Design the link between knee axis and shin tube of a prosthetic leg; it also holds the damper. Datum: knee axis, x rear, y inward, z up, in mm.

- Knee head, 39.9 wide, with a 1 mm washer each side, on a 12 mm axle in two needle cups 16 x 10.
- Its stops land on 3 mm pads, 12.5 x 30, seated at (x -22.5, z -9) facing up and (-12, -23) facing rear.
- Damper on an 8 mm pin at (16, -171); foot 32 wide, body up to 40.
- 30 mm tube, top at z -214.
- Electronics case, 41.8 wide: M3 each side at (-16.9, -74.1) and (-9.1, -148.7).
- Bearing caps: three M2.5 on 14 mm radius, evenly spaced, one straight above the axis.
- Cover: M4 each side at (0, -34).
- Charging socket M8 x 1, facing rear, at (22, -204).
- Sensor lead, outer side, at (-17, -45).

Damper thrust 8.5 kN, step load 1500 N. Sweat, rain. 500 yearly.

The damper pushes its pin down while the head pulls the axle up, so the frame is mainly two side plates in tension between those bores. It is milled from 7075 and anodised. Every pocket opens to the front, rear or a side, and the bores are cut in line.

The gap between the cheeks is 42.1 mm, which leaves the head and its washers 0.2 mm of side play. The cheeks are 10.1 mm thick to seat the needle cups; below them the plates thin to 6 mm. At the damper pin they thicken inward to 10.8 mm, so 8.5 kN gives about 4250 / (8 x 10.3) = 52 MPa on each bore.

A bridge across the front carries both stop pads, and ties the plates together just under the head. Below it a thin web runs down to z -62, and from there the frame is open at the front for the electronics. A slot and a 20 mm hole in each plate save weight. The tube enters a split collar, 38 mm deep, which an M5 screw closes across a 2 mm slit.

The part in CadQuery (millimetres):

```python
"""Knee frame."""

import math
import cadquery as cq


def sin(degrees):
    return math.sin(math.radians(degrees))


def cos(degrees):
    return math.cos(math.radians(degrees))


def tan(degrees):
    return math.tan(math.radians(degrees))


class Drilling:
    def __init__(self, at, along, d, depth, tap=0, tap_depth=0, sink=0, point=118, cone=90):
        self.at, self.along = at, along
        self.d, self.depth = d, depth
        self.tap, self.tap_depth = tap, tap_depth
        self.sink, self.point, self.cone = sink, point, cone


SIDES = (-1, 1)
PITCH = {1.6: 0.35, 2: 0.4, 2.5: 0.45, 3: 0.5, 4: 0.7, 5: 0.8, 6: 1, 8: 1.25}
TAP_DRILL = {2: 1.6, 2.5: 2.05, 3: 2.5, 4: 3.3, 5: 4.2, 6: 5, 8: 6.8}
LEAD_IN = 0.5
LUG_HALF = 7
PIVOT_X = 16
PIVOT_Z = -171
PIN_D = 8
NOSE_Z = -6
TAIL_DROP = 9
BEARING_D = 16
CAP_SCREW_R = 14
CAP_SCREW_ANGLES = (90, 210, 330)
CHEEK_R, CHEEK_HALF, SIDE_HALF, ROOM_HALF, EYE_ROOM_HALF = 17, 31.2, 27, 21.05, 16.2
BUMPER_T = 3
FRAME_FRONT, BRIDGE_TOP, BRIDGE_REAR, BRIDGE_BOTTOM, WEB_X, WEB_BOTTOM, WINDOW_BOTTOM, POCKET_R = -31, NOSE_Z - BUMPER_T, -TAIL_DROP - BUMPER_T, -32, -27.5, -62, -196, 6.5
TUBE_D = 30
TUBE_TOP = -214
CUP_D = 26
CLAMP_R, CLAMP_TOP, CLAMP_BOTTOM, CLAMP_LUG, CLAMP_SCREW, CLAMP_SLIT, SLIT_SAW, SLIT_SAW_AT = 18.5, -220, -252, 29, (22, -242), 2, 50, (36.5, -234)
CHARGE_AT, SENSOR_HOLE, SENSOR_HOLE_D, SIDE_WINDOW, COVER_SCREW = (22, -204), (-17, -45), 8, ((-7, -90), (2, -134), 20), (0, -34)
SIDE_HOLE, SIDE_HOLE_D = (-4, -60), 20  # lightens the side plates
FRAME_SIDE = ((CHEEK_R, 0), (-CHEEK_R * cos(45), CHEEK_R * sin(45)), (FRAME_FRONT, CHEEK_R / cos(45) + FRAME_FRONT, 8), (FRAME_FRONT, -80, 40), (-21, -164, 40), (-CLAMP_R, -207, 40), (-CLAMP_R, CLAMP_BOTTOM),
              (CLAMP_LUG, CLAMP_BOTTOM, 4), (CLAMP_LUG, -230, 6), (CHARGE_AT[0], -220, 10), (CHARGE_AT[0], -195, 10), (29, -178, 15), (29, -158, 15), (14, -107, 60), (14, -30, 40))
FRAME_FLANK = ((CHEEK_HALF, CHEEK_R + 1), (CHEEK_HALF, -18.5, 3), (SIDE_HALF, -25.5, 8.5), (SIDE_HALF, -181, 20), (CLAMP_R, -214, 20), (CLAMP_R, CLAMP_BOTTOM))
FRAME_WINDOW = ((ROOM_HALF, WEB_BOTTOM, POCKET_R), (ROOM_HALF, -158, POCKET_R), (EYE_ROOM_HALF, -165, 2), (EYE_ROOM_HALF, WINDOW_BOTTOM, POCKET_R))
CASE_AT = (-9, -111)
CASE_LEAN = 6
CASE_SCREW = (37.5, 4)
CASE_PLACE = cq.Location((CASE_AT[0], 0, CASE_AT[1]), (0, 1, 0), -90 - CASE_LEAN)


def outline(corners):
    """A face through the corners, with their fillets."""
    sketch = cq.Sketch().polygon([c[:2] for c in (*corners, corners[0])])
    for u, v, *radius in corners:
        if radius:
            sketch = sketch.vertices(cq.selectors.NearestToPointSelector((u, v, 0))).fillet(radius[0]).reset()
    return sketch


def both_sides(half):
    return (*half, *((-c[0], *c[1:]) for c in reversed(half)))


def tapped(at, along, size, thread, depth=None):
    return Drilling(at, along, TAP_DRILL[size], depth or thread + 2.5 * PITCH[size], size, thread)


def seat_bore(x, half, z, d):
    """A reamed bore along y through both faces of a piece, with its lead-in."""
    return Drilling((x, half, z), (0, -1, 0), d, 2 * half + 1, sink=round(d) + 2 * LEAD_IN)


def far_mouths(bores):
    return [Drilling((bore.at[0], -bore.at[1], bore.at[2]), (0, 1, 0), bore.d, 1, sink=bore.sink, point=180) for bore in bores]


def drill(body, holes):
    """Drilled holes with their points, threads (at the major diameter) and countersinks."""
    for hole in holes:
        r, mouth = hole.d / 2, max(hole.tap, hole.d) / 2
        profile = [(0, 0), (hole.sink / 2, 0), (mouth, (hole.sink / 2 - mouth) / tan(hole.cone / 2))] if hole.sink else [(0, 0), (mouth, 0)]
        profile += [(mouth, hole.tap_depth), (r, hole.tap_depth)] if hole.tap else []
        profile += [(r, hole.depth), (0, hole.depth + r / tan(hole.point / 2))]
        tool = cq.Workplane("XZ").polyline(profile).close().revolve(360, (0, 0), (0, 1))
        body = body.cut(tool.val().moved(cq.Location(cq.Plane(hole.at, normal=hole.along))))
    return body


def clamp_collar(radius, reach, blend=5.5):
    """A clamp collar with its lug."""
    height = CLAMP_TOP - CLAMP_BOTTOM
    lug = cq.Workplane("XY", origin=(0, 0, CLAMP_BOTTOM)).box(reach, 2 * LUG_HALF, height, centered=(False, True, False))
    return (
        cq.Workplane("XY", origin=(0, 0, CLAMP_BOTTOM))
        .circle(radius)
        .extrude(height)
        .union(lug)
        .edges("|Z")
        .edges("<X")
        .fillet(blend)
    )


def clamp_holes(x, z):
    """An M5 clamp screw from the inner side: spot face, clearance up to the slit, thread beyond it."""
    return [Drilling((x, 20, z), (0, -1, 0), 9, 20 - LUG_HALF, point=180), Drilling((x, LUG_HALF, z), (0, -1, 0), 5.5, LUG_HALF, point=180), tapped((x, 0, z), (0, -1, 0), 5, 13, 15)]


def frame_side():
    cheek = cq.Workplane("XZ").circle(CHEEK_R).extrude(CHEEK_HALF, both=True)
    return cq.Workplane("XZ").placeSketch(outline(FRAME_SIDE)).extrude(CHEEK_HALF, both=True).union(cheek)


def frame_pockets():
    """Seen along x: the gap between the cheeks, the channel behind the bridge, the bay behind the web, and the window."""
    gap = outline(both_sides(((ROOM_HALF, 2 * CHEEK_R), (ROOM_HALF, BRIDGE_TOP, 3.1))))
    channel = outline(both_sides(((ROOM_HALF, 2 * CHEEK_R), (ROOM_HALF, WEB_BOTTOM - 15))))
    bay = outline(both_sides(((ROOM_HALF, BRIDGE_BOTTOM, POCKET_R), (ROOM_HALF, WEB_BOTTOM - 15))))
    return gap, channel, bay, outline(both_sides(FRAME_WINDOW))


def side_window():
    (x1, z1), (x2, z2), width = SIDE_WINDOW
    return (
        cq.Workplane("XZ")
        .pushPoints([((x1 + x2) / 2, (z1 + z2) / 2)])
        .slot2D(math.hypot(x2 - x1, z2 - z1) + width, width, math.degrees(math.atan2(z2 - z1, x2 - x1)))
        .extrude(CHEEK_HALF, both=True)
    )


CAP_SCREWS = [(CAP_SCREW_R * cos(a), CAP_SCREW_R * sin(a)) for a in CAP_SCREW_ANGLES]
CASE_SCREWS = [(p[0], p[2]) for p in ((CASE_PLACE * cq.Location((end * CASE_SCREW[0], 0, CASE_SCREW[1]))).toTuple()[0] for end in SIDES)]
FRAME_BORES = [seat_bore(0, CHEEK_HALF, 0, BEARING_D - 0.03), seat_bore(PIVOT_X, SIDE_HALF, PIVOT_Z, PIN_D)]
TUBE_HOLES = [Drilling((0, 0, CLAMP_BOTTOM), (0, 0, 1), TUBE_D + 0.05, TUBE_TOP - CLAMP_BOTTOM, sink=TUBE_D + 1.05, point=180), Drilling((0, 0, TUBE_TOP), (0, 0, 1), CUP_D, WINDOW_BOTTOM + 3 - TUBE_TOP, point=180)]
CHARGE_HOLE = Drilling((CHARGE_AT[0], 0, CHARGE_AT[1]), (-1, 0, 0), 7, 14, 8, 12)  # M8 x 1


def frame_side_holes(side):
    way = (0, -side, 0)
    holes = [tapped((x, side * CHEEK_HALF, z), way, 2.5, 6.5) for x, z in CAP_SCREWS]
    holes += [Drilling((x, side * SIDE_HALF, z), way, 3.4, 8, sink=6.8) for x, z in CASE_SCREWS]
    holes += [tapped((COVER_SCREW[0], side * SIDE_HALF, COVER_SCREW[1]), way, 4, 8)]
    return holes + [Drilling((SENSOR_HOLE[0], side * SIDE_HALF, SENSOR_HOLE[1]), way, SENSOR_HOLE_D, 7)] * (side < 0)


gap, channel, bay, window = frame_pockets()
flank = cq.Workplane("YZ").placeSketch(outline(both_sides(FRAME_FLANK))).extrude(150, both=True)
frame = frame_side().intersect(flank)
for pocket, floor in ((gap, FRAME_FRONT), (channel, BRIDGE_REAR), (bay, WEB_X), (window, FRAME_FRONT)):
    frame = frame.cut(cq.Workplane("YZ", origin=(floor, 0, 0)).placeSketch(pocket).extrude(80))
frame = frame.cut(side_window())
frame = frame.cut(cq.Workplane("XZ").pushPoints([SIDE_HOLE]).circle(SIDE_HOLE_D / 2).extrude(CHEEK_HALF, both=True))

# round tube clamp
around_clamp = (
    cq.Workplane("XY", origin=(0, 0, CLAMP_BOTTOM))
    .rect(80, 80)
    .extrude(CLAMP_TOP - CLAMP_BOTTOM)
    .cut(clamp_collar(CLAMP_R, CLAMP_LUG + 1))
)
slit = (
    cq.Workplane("XZ")
    .pushPoints([(SLIT_SAW_AT[0], SLIT_SAW_AT[1] - 15)])
    .slot2D(30 + SLIT_SAW, SLIT_SAW, 90)
    .extrude(CLAMP_SLIT / 2, both=True)
)
frame = frame.cut(around_clamp).cut(slit)
frame = drill(frame, [*FRAME_BORES, *far_mouths(FRAME_BORES), *TUBE_HOLES, CHARGE_HOLE, *clamp_holes(*CLAMP_SCREW), *frame_side_holes(-1), *frame_side_holes(1)])

result = frame
```
